Design the small seat that carries an antenna on top of a thin mast on a drone. The mast is a 4 mm round rod, and the seat stays on its upper end for good.

Two antennas are used. One weighs 40 g, has a flat base 54 mm across and contains a compass. The other weighs 14 g and has a 30 mm base. Both are held with double-sided tape and must come off again for replacement.

On the smaller antenna a 2.5 mm lead leaves the underside 13.7 mm from the mast's axis and runs down beside it, so keep within 12 mm of the axis. A hard landing gives 2 g, less than 1 N on the seat. Rain and farm chemicals reach it. We build 400 a year.

The load is tiny; what matters is a flat face for the tape, a square grip on the rod and no magnetic metal beside the compass. Aluminium 6061 turned from bar gives all three, and anodising protects it from chemicals.

The tape face is 20 mm across, which gives 314 mm² for a pull of under 1 N and keeps 2 mm inside the 12 mm limit for the lead. Behind a 2 mm rim the body tapers to an 8 mm neck, so little metal is carried at the top of the mast.

A blind bore, 4.2 mm wide and 8 mm deep, takes the rod. The 0.2 mm difference in diameter is room for glue, and a depth of twice the rod's diameter keeps the antenna square. The neck's wall is 1.9 mm. Four millimetres of solid metal remain between the bore and the tape face, so glue can't reach the tape.

CAD program (CadQuery, mm):

```python
"""Mast cup, drawn upside down: the tape face is z = 0 and the bore for the mast opens toward +z."""

import cadquery as cq

MAST_D = 4
CUP_D, CUP_NECK, CUP_H, CUP_GRIP = 20, 8, 12, 8
GLUE_PLAY = 0.2

MAST_CUP = [(CUP_D / 2, 0), (CUP_D / 2, 2), (CUP_NECK / 2, 7), (CUP_NECK / 2, CUP_H - 0.5), (CUP_NECK / 2 - 0.5, CUP_H)]

body = (
    cq.Workplane("XZ")
    .polyline([(0, 0), *MAST_CUP, (0, CUP_H)])
    .close()
    .revolve(360, (0, 0), (0, 1))
)
cup = body.faces(">Z").workplane(origin=(0, 0, CUP_H)).hole(MAST_D + GLUE_PLAY, CUP_GRIP)

result = cup
```
